- Turns a winding needle's shaft through 90°, between upright and flat.
- Datum: the shaft's axis.
- Rack: module 1, 20° pressure angle, pitch line 20 above the axis, travel 31.4. It pushes with up to 295 N.
- Shaft 12, with a key 4 wide that needs 1.8 of depth in the hub. With the needle upright the key points at the rack, which then moves toward the pocket's 35 end to lay the needle flat.
- Sleeves on both sides leave 12 along the shaft; the pocket is 14 wide there.
- The pocket's floor is 13 below the axis, and its ends are 24 and 35 to the sides.
- Two fixed stop screws point up from the floor, tips 10 below the axis, 13 to either side. One must set each end position on the part itself.
- Light grease, about a thousand cycles a day, 80 a year.

A pitch line 20 mm from the axis at module 1 means 40 teeth. A full wheel would reach 21 mm down, and the floor is at 13 mm, so only a sector fits. A quarter turn needs a quarter of the teeth; I keep about 30° more at each end.

Two flats at right angles, each 10 mm from the axis, end the sector. One lands on its stop screw when the needle is upright, the other when it is flat. The full push of 295 N × 20 mm = 5.9 N m puts 454 N on a screw. Between the flats, a 10 mm radius leaves 4 mm of wall round the bore.

The blank is milled from C45, the teeth hobbed and the keyway broached. Teeth and stop faces are then hardened against wear. Bore and sides are ground last, to 12 mm width for the sleeves. Tooth bending is only about 63 MPa.

CAD program (FreeCAD, mm):

```python
"""Pinion. A sector: each of its two flats meets a stop screw.

The shaft's axis is z, with z = 0 at half the width. Drawn with the needle upright: +y is up, to the rack, which then moves toward +x.
"""

import math
import FreeCAD as App
import Part
from FreeCAD import Vector

PINION_KEY = (12, 4, 1.8)
PINION_TEETH, GEAR_W = 40, 12  # module 1; width between the sleeves
PINION_FLAT = 10
PINION_R = PINION_TEETH / 2
LEAD_IN = 0.5  # chamfer at both ends of the bore
SIDES = (-1, 1)


def polar(r, angle):
    return r * math.cos(math.radians(angle)), r * math.sin(math.radians(angle))


def span(size, middle=0):
    return middle - size / 2, middle + size / 2


def pad(face, ends):
    """Extrudes a face in XY between two values of z."""
    return face.translated(Vector(0, 0, ends[0])).extrude(Vector(0, 0, ends[1] - ends[0]))


def keyway(part, shaft, width, deep, ends):
    """A keyed bore along z, its keyway toward +y (DIN 6885)."""
    low, high = ends
    r = shaft / 2
    profile = Part.makePolygon([
        Vector(0, 0, low),
        Vector(0, 0, high),
        Vector(0, r + LEAD_IN, high),
        Vector(0, r, high - LEAD_IN),
        Vector(0, r, low + LEAD_IN),
        Vector(0, r + LEAD_IN, low),
        Vector(0, 0, low),
    ])
    bore = Part.Face(profile).revolve(Vector(0, 0, 0), Vector(0, 0, 1), 360)
    slot = Part.makeBox(width, r + deep, high - low, Vector(-width / 2, 0, low))
    return part.cut(bore).cut(slot)


def gear_section(teeth):
    """Involute teeth of module 1 and 20 degrees, with one tooth toward +y."""
    radius, angle = teeth / 2, math.radians(20)

    def flank(r):
        roll = math.acos(min(1, radius * math.cos(angle) / r))
        return math.degrees((math.pi / 2 - 0.04) / teeth + math.tan(angle) - angle - math.tan(roll) + roll)

    radii = (radius - 1.25, radius, radius + 1)
    flanks = [[Vector(*polar(r, 90 + k * 360 / teeth + s * flank(r)), 0) for r in radii[::-s]] for k in range(teeth) for s in SIDES]
    edges = []
    for this, following in zip(flanks, flanks[1:] + flanks[:1]):
        edges.append(Part.Arc(*this).toShape())
        edges.append(Part.LineSegment(this[-1], following[0]).toShape())
    return Part.Face(Part.Wire(edges))


def sector_section():
    """The two flats, joined by an arc about the axis."""
    corners = [
        Vector(PINION_FLAT, 0, 0),
        Vector(PINION_FLAT, 2 * PINION_R, 0),
        Vector(-2 * PINION_R, 2 * PINION_R, 0),
        Vector(-2 * PINION_R, -PINION_FLAT, 0),
        Vector(0, -PINION_FLAT, 0),
    ]
    edges = [Part.LineSegment(a, b).toShape() for a, b in zip(corners, corners[1:])]
    edges.append(Part.Arc(corners[-1], Vector(*polar(PINION_FLAT, -45), 0), corners[0]).toShape())
    return Part.Face(Part.Wire(edges))


part = pad(gear_section(PINION_TEETH), span(GEAR_W))
part = part.common(pad(sector_section(), span(GEAR_W)))
part = keyway(part, *PINION_KEY, span(GEAR_W))

result = part.removeSplitter()
Part.show(result)
```
